This is the hinge-side wall of a control cabinet that rides on a machine. Depths are from the front of the shut door, heights from the cabinet's underside.

- The cabinet is 465 deep and 940 high. Floor and roof are 4 mm plates, the rear wall is 4 mm and the door 2 mm; this wall joins them.
- A fan blows in 120 m³/h low on the opposite wall. The air leaves here, through a filter frame 290 × 472 fixed inside, centred at depth 196 and height 695. Its four M4 screws are ±138 and ±200 from that centre.
- Openings must keep fingers out.
- Two hinges carry an 8 kg door. Their M5 screws are at depth 38, heights 157, 193, 747 and 783.
- Dusty hall; 12 a year.

Twelve a year suits laser-cut and folded sheet, which needs no tool of its own. The wall is a channel of 2 mm DC01, 932 high to fit between floor and roof. Its web is 459 deep, between door and rear wall. Two 28 mm flanges stiffen it, and give the door a face to shut on and the rear wall one to be welded to.

The air leaves through 24 slots, all within the filter frame. Eighteen are 6 × 120 and six are 6 × 95. At 6 mm they are too narrow for a finger. Together they open about 16,300 mm², so 120 m³/h passes at 2 m/s.

The hinge holes are 5.5 mm, for screws into weld nuts behind the thin sheet. The filter's holes are 4.5. Cut edges are broken, and the cabinet is painted after welding.

The model, in CadQuery:

```python
"""Cabinet right side. y = 0 is the front of the shut door, as in the brief; z = 0 is at half the cabinet's height, 470 above its underside; x = 0 is the wall's outer face."""

import cadquery as cq


def grid(xs, ys):
    return [(x, y) for x in xs for y in ys]


def corners(x, y):
    return grid((-x, x), (-y, y))


def row(count, pitch):
    return tuple((k - (count - 1) / 2) * pitch for k in range(count))


def moved(spots, x, y):
    return [(u + x, v + y) for u, v in spots]


CLEAR = {3: 3.4, 4: 4.5, 5: 5.5, 6: 6.6, 8: 9, 10: 11, 12: 13.5, 16: 17.5}
EDGE_BREAK = 0.3  # on the sheet's ends, lips and slots
CABINET_D = 465
CABINET_H = 940
CABINET_T = 4
DOOR_T = 2
SIDE_T = 2
SIDE_R = 2  # inside radius
SIDE_FLANGE = 28
SIDE_W = CABINET_D - CABINET_T - DOOR_T
SIDE_LENGTH = CABINET_H - 2 * CABINET_T
HINGE_ZS = (175, 765)
HINGE_SCREW_AT = 38
HINGE_SCREW_ZS = (-18, 18)
VENT_SLOTS, VENT_SLOT = grid([y + u for y in (250, 302) for u in row(3, 10)], (860, 695, 530)), (6, 120)
FRONT_SLOTS, FRONT_SLOT = grid([90 + u for u in row(3, 10)], (805, 630)), (6, 95)
EXIT_FILTER_AT = (196, 695)
EXIT_FILTER_SCREWS = corners(138, 200)


def hinge_screws(across):
    return grid((across,), [z + rise for z in HINGE_ZS for rise in HINGE_SCREW_ZS])


def wall(spots):
    """The wall's outer face, with points given from the cabinet's underside."""
    return cq.Workplane("YZ").pushPoints(moved(spots, 0, -CABINET_H / 2))


# folded sheet section along z
inside = (
    cq.Workplane("XY")
    .box(SIDE_FLANGE - SIDE_T, SIDE_W - 2 * SIDE_T, SIDE_LENGTH, centered=(False, False, True))
    .translate((-SIDE_FLANGE, DOOR_T + SIDE_T, 0))
    .edges("|Z and >X")
    .fillet(SIDE_R)
)
side = (
    cq.Workplane("XY")
    .box(SIDE_FLANGE, SIDE_W, SIDE_LENGTH, centered=(False, False, True))
    .translate((-SIDE_FLANGE, DOOR_T, 0))
    .edges("|Z and >X")
    .fillet(SIDE_R + SIDE_T)
    .cut(inside)
)

# both ends and both lips, but not the short edges where they meet
side = side.edges("(|Z and <X) or ((<Z or >Z) and (not <X))").chamfer(EDGE_BREAK)

# air slots
for slots, size in ((VENT_SLOTS, VENT_SLOT), (FRONT_SLOTS, FRONT_SLOT)):
    side = side.cut(wall(slots).rect(*size).extrude(-SIDE_T).edges("|X").fillet(2))
side = (
    side.faces("|X")
    .edges(cq.selectors.BoxSelector((-SIDE_T - 1, 10, -460), (1, 450, 460)))
    .chamfer(EDGE_BREAK)
)

# screw holes
side = side.cut(wall(moved(EXIT_FILTER_SCREWS, *EXIT_FILTER_AT)).circle(CLEAR[4] / 2).extrude(-SIDE_T))
side = side.cut(wall(hinge_screws(HINGE_SCREW_AT)).circle(CLEAR[5] / 2).extrude(-SIDE_T))

result = side
```
